- Ties the two hip shells of a hip-worn arm support together behind the wearer. It also holds a pad against the lower back, so that the belt can't tip forward.
- Datum: middle of the belt's back; X sideways, Y up.
- Hip shells: flat rear faces in one plane. Each has four M5 threaded inserts, at X 65 and 95 mm and Y ±20 mm in the middle setting.
- Each shell must slide 30 mm inward and 30 mm outward to fit the wearer.
- Back pad: foam, 150 x 80 x 20 mm, bonded on with its centre at Y 140 mm.
- Load: the pad pushes backward with 420 N in use and 840 N at proof load.
- Sweat and rain, −10 to +50 °C.
- 60 a year.

Everything to be joined lies in one plane, so a flat 5 mm plate does the job. Laser cutting needs no tool at 60 a year.

The neck is 80 mm wide where it leaves the lower bar. At proof load it sees 840 N x 108 mm / 333 mm³ = 272 MPa. The upper slots leave still less, 64.5 mm between their inner ends at Y 20 mm: 840 N x 120 mm / 269 mm³ = 375 MPa. 6061 yields at about 275 MPa, so the plate is 7075-T6, at roughly 500 MPa. The neck narrows to 60 mm at the top, where the moment is smaller.

The lower bar is 270 x 64 mm. Each row of two screws shares one slot, 5.5 mm wide with its end centres 90 mm apart: 30 mm between the screws plus 30 mm of travel each way. About 7 mm of metal is left beyond the slot's end.

The head is 144 x 74 mm, so the foam overhangs it by 3 mm all round and covers its edge. Two windows of 34 x 44 mm lighten it. The plate is tumbled and anodised black against sweat.

CAD program (build123d, mm):

```python
"""Rear bridge. Ties the shells, and rises to the lumbar pad, which resists the forward tipping of the belt. Y up, Z backward"""

import math
from build123d import *

LEFT, RIGHT = 1, -1
SIDES = {LEFT: "left", RIGHT: "right"}
BRIDGE_L = 270
BRIDGE_H = 64
BRIDGE_T = 5
BRIDGE_TRAVEL = 30
BRIDGE_X, BRIDGE_Z = (65, 95), (-20, 20)
LUMBAR_Z = 140
LUMBAR_NECK = (40, 30)
LUMBAR_HEAD = (144, 74)
LUMBAR_WINDOW = (34, 44)


def outline(corners):
    """A face through corners (x, y, radius)."""
    points = [Vector(*c[:2]) for c in corners]
    ends, edges = [], []
    for k, p in enumerate(points):
        a, b = (points[k - 1] - p).normalized(), (points[(k + 1) % len(points)] - p).normalized()
        r, half = corners[k][2], math.radians(a.get_angle(b)) / 2
        ends.append((p + a * r / math.tan(half), p + (a + b).normalized() * (r / math.sin(half) - r), p + b * r / math.tan(half), r))
    for k, (start, middle, end, r) in enumerate(ends):
        edges.append(Edge.make_line(ends[k - 1][2], start))
        if r:
            edges.append(Edge.make_three_point_arc(start, middle, end))
    face = Face(Wire(edges))
    return face if face.normal_at().Z > 0 else -face


(root, neck), (width, height) = LUMBAR_NECK, LUMBAR_HEAD
half = [(BRIDGE_L / 2, -BRIDGE_H / 2, 10), (BRIDGE_L / 2, BRIDGE_H / 2, 10), (root, BRIDGE_H / 2, 15), (neck, LUMBAR_Z - height / 2, 10),
        (width / 2, LUMBAR_Z - height / 2, 12), (width / 2, LUMBAR_Z + height / 2, 12)]
with BuildPart() as bridge:
    with BuildSketch():
        add(outline([*half, *[(-x, y, r) for x, y, r in half[::-1]]]))
        with Locations([(side * sum(BRIDGE_X) / 2, z) for side in SIDES for z in BRIDGE_Z]):
            SlotCenterToCenter(BRIDGE_X[1] - BRIDGE_X[0] + 2 * BRIDGE_TRAVEL, 5.5, mode=Mode.SUBTRACT)
        with Locations([(side * (width / 2 - LUMBAR_WINDOW[0] / 2 - 12), LUMBAR_Z) for side in SIDES]):
            RectangleRounded(*LUMBAR_WINDOW, 8, mode=Mode.SUBTRACT)
    extrude(amount=BRIDGE_T)

result = bridge.part
```
